Channel-shaped clamps squeeze a transformer's yokes. Forces from the coils act on the clamps' flanges and twist them. This part stiffens a clamp's web round a yoke bolt and gives it a broad seat toward the core. Two share each clamp.

- Clamp: S355 channel, 100 high, with a flat back and a web 5.3 thick. The part becomes a permanent piece of it.
- Yoke bolt: drawn to 16 kN, in an insulating tube 17 mm outside, at the web's mid-height and halfway between two tie plates.
- Tie plates: 40 wide, at 385 mm pitch, against the same back.
- Core: 8 mm from the clamp's back. An insulating board 2 mm thick lies on it and supports the part over its whole height.
- Twist: 1500 N m on a clamp with warm coils. Rods at the clamp's ends take about 220 of it.
- Indoors, dry.
- 1800 a year.

Two plates have to pass about 1280 N m of twist to their yoke bolts, 640 each. A bolt resists twist by pressing the seat's far edge on the core, so the seat's height counts. At 80 mm the edge lies 40 mm from the bolt, and 16 kN x 40 mm = 640 N m at most. That leaves the bolts no margin, so it is to be tested. A 60 mm plate would give only 480. The same 80 mm leaves 10 mm of web above and below for the weld.

The thickness is 6 mm, what the board leaves of the 8 mm gap. Welded all round, plate and web act as one wall of 11.3 mm. That is nearly ten times as stiff in bending as the web alone ((11.3 / 5.3)³ = 9.7).

It is 310 mm long and ends 17.5 mm short of each tie plate. The one hole, 18 mm, clears the tube by 0.5 mm all round. I saw it from flat bar in S355, the clamp's own steel.

The part in FreeCAD (millimetres):

```python
"""Web doubler."""

import FreeCAD as App
import Part
from FreeCAD import Vector

DOUBLER_L, DOUBLER_H, DOUBLER_T = 310, 80, 6
YOKE_HOLE = 18

plate = Part.makeBox(DOUBLER_L, DOUBLER_H, DOUBLER_T, Vector(-DOUBLER_L / 2, -DOUBLER_H / 2, 0))
hole = Part.makeCylinder(YOKE_HOLE / 2, DOUBLER_T)

result = plate.cut(hole)
Part.show(result)
```
